Fingers turn this piece to lock an umbrella in its holder. It sits on the outer end of an M8 stud, whose knurled tail, 5.5 mm across and 10.5 mm long, stands up from the head's inner end; take that end as datum. When screwed right in, the inner end meets a 16 mm boss on the holder's tube.

The holder folds down along the cart's handle with this head underneath, so it may stand no more than 16 mm out from the boss. Locking takes at least 0.4 N m, but people will put 1.5 N m on it, and the head must not slip on the stud. Expect rain, sun and cold hands. 50,000 a year.

Cold hands want a wide lever, and the folded holder allows little height. So I make an oval paddle, 27 mm wide but only 13.5 mm high. At 1.5 N m two fingers push with 1,500 / 27 = 56 N each, and at 0.4 N m with 15 N.

It is PA6-GF30, moulded over the stud's tail, so plastic fills the knurl and neither torque nor pull can part them. The paddle is 8.5 mm thick at the middle, which leaves 1.5 mm beside the tail (1.2 mm under the ejector mark), and 3 mm covers its end. The cheeks are crowned and thin to 5 mm at the tips.

The mould parts round the rim, which has 3 degrees of draft on both sides of the parting line. The wings would be thick if solid, so each has a 3.5 mm hole from the inner side, which ends 9 mm above the datum. There the hole faces the tube, and the slide that holds the stud can form it.

The model, in CadQuery:

```python
"""Thumb head."""

from math import radians, tan
import cadquery as cq

DRAFT = 1
STEEP_DRAFT = 3
EDGE_R = 1
BREAK_R = 0.5
M8 = 8
STUD_L, STUD_CONE, TAIL_D, TAIL_L = 38, 2.5, 5.5, 10.5  # the tail is knurled and lies in the head
PADDLE_W, PADDLE_L, PADDLE_MID = 27, 14, 6.5
PADDLE_T, PADDLE_TIP_T, MARK_AT, MARK_D, MARK_DEPTH = 8.5, 5, 8.5, 3.5, 0.3
PADDLE_CORE_D, PADDLE_CORE_L, PADDLE_CORE_SPACING = 3.5, 9, 15  # wings cored from the tube's side


def make_thumb_stud():
    return (
        cq.Workplane("XZ")
        .polyline([(0, -STUD_L), (M8 / 2, -STUD_L), (M8 / 2, -STUD_CONE), (TAIL_D / 2, 0), (TAIL_D / 2, TAIL_L),
                   (0, TAIL_L)])
        .close()
        .revolve(360, (0, 0, 0), (0, 1, 0))
        .faces("<Z").edges().chamfer(EDGE_R)
        .faces(">Z").edges().chamfer(BREAK_R)
    )


# oval paddle with crowned cheeks
fall = PADDLE_T * tan(radians(STEEP_DRAFT))
oval = (
    cq.Workplane("YZ", origin=(-PADDLE_T, 0, PADDLE_MID))
    .ellipse(PADDLE_W / 2 - fall, PADDLE_L / 2 - fall)
    .workplane(offset=PADDLE_T)
    .ellipse(PADDLE_W / 2, PADDLE_L / 2)
    .workplane(offset=PADDLE_T)
    .ellipse(PADDLE_W / 2 - fall, PADDLE_L / 2 - fall)
    .loft(ruled=True)
)
tip, span = PADDLE_TIP_T / 2, PADDLE_W / 2
cheeks = (
    cq.Workplane("XY", origin=(0, 0, -PADDLE_L))
    .moveTo(tip, -span)
    .threePointArc((PADDLE_T / 2, 0), (tip, span))
    .lineTo(0, PADDLE_W)
    .lineTo(-tip, span)
    .threePointArc((-PADDLE_T / 2, 0), (-tip, -span))
    .lineTo(0, -PADDLE_W)
    .close()
    .extrude(2 * PADDLE_L)
)
head = oval.intersect(cheeks).faces("%CYLINDER").edges().fillet(BREAK_R)
head = head.intersect(
    cq.Workplane("XY").box(2 * PADDLE_T, 2 * PADDLE_W, PADDLE_L, centered=(True, True, False))
)

# ejector mark, cores and the stud's room
mark = cq.Workplane("YZ", origin=(-PADDLE_T / 2, 0, MARK_AT)).circle(MARK_D / 2).extrude(MARK_DEPTH)
cores = (
    cq.Workplane("XY")
    .rarray(1, PADDLE_CORE_SPACING, 1, 2)
    .circle(PADDLE_CORE_D / 2)
    .extrude(PADDLE_CORE_L, taper=DRAFT)
)
head = head.cut(mark).cut(cores).cut(make_thumb_stud())

result = head
```
